- Sits inside a pneumatic piston, between a shock absorber and an elastomer ring. It spreads the absorber's push over the ring and limits how far the ring is squeezed.
- Datum: the absorber's flat end, 10 mm across. Distances run away from it.
- Piston bore: 13 mm.
- Elastomer ring: 11.6 mm outside, 4.4 mm bore. It fills the last 7.0 mm in front of a fixed plug face at 9.0 mm.
- The absorber may move 0.5 mm toward the plug, then must meet a solid stop.
- Braking force: about 730 N on average, once per cycle.
- Runs in compressed air, 5 to 60 °C.
- 3,000 a year.

The plug face is 9.0 mm away and the ring takes 7.0 mm of that, so the disc is 2 mm thick. At 12.8 mm across it is guided in the 13 mm bore and covers the whole ring.

The solid stop could be a separate tube round the ring, but only 0.7 mm is free there. The ring's own bore has the room. A 4 mm stem runs through it and ends 8.5 mm from the datum, 0.5 mm short of the plug. If the stem carried all the braking force, it would see 730/12.6 = 58 MPa.

Disc and stem are turned in one piece from 303 bar, which resists rust in damp air, and then tumbled to take the edges off next to the elastomer.

The model, in build123d:

```python
"""Thrust disc."""

from build123d import *

HOLE_CHAMFER = 0.3
SMALL_CHAMFER = 0.2
PISTON_L = 87
NOSE_WALL = 5.5
PLUG_L = 10.5
ABSORBER_L = 62
THRUST_D, THRUST_T, THRUST_STEM_D = 12.8, 2, 4
DAMPER_PRELOAD = 0.6
DAMPER_TRAVEL = 0.5  # then the thrust disc's stem meets the plug, with the elastomer at 14% strain
DAMPER_Z = NOSE_WALL + ABSORBER_L + THRUST_T
DAMPER_L = PISTON_L - PLUG_L - DAMPER_Z + DAMPER_PRELOAD
THRUST_L = THRUST_T + DAMPER_L - DAMPER_PRELOAD - DAMPER_TRAVEL


def half_section(outline):
    """The half section of a round piece, from corners (diameter, z)."""
    with BuildSketch(Plane.XZ) as section:
        Polygon(*[(d / 2, z) for d, z in outline], align=None)
    return section.sketch


def thrust_outline():
    """From the face on the absorber to the stem's end."""
    c = HOLE_CHAMFER
    return [(THRUST_D - 2 * c, 0), (THRUST_D, c), (THRUST_D, THRUST_T - c), (THRUST_D - 2 * c, THRUST_T), (THRUST_STEM_D, THRUST_T),
            (THRUST_STEM_D, THRUST_L - SMALL_CHAMFER), (THRUST_STEM_D - 2 * SMALL_CHAMFER, THRUST_L)]


body = half_section([(0, 0), *thrust_outline(), (0, THRUST_L)])
with BuildPart() as disc:
    revolve(body, Axis.Z)

result = disc.part
```
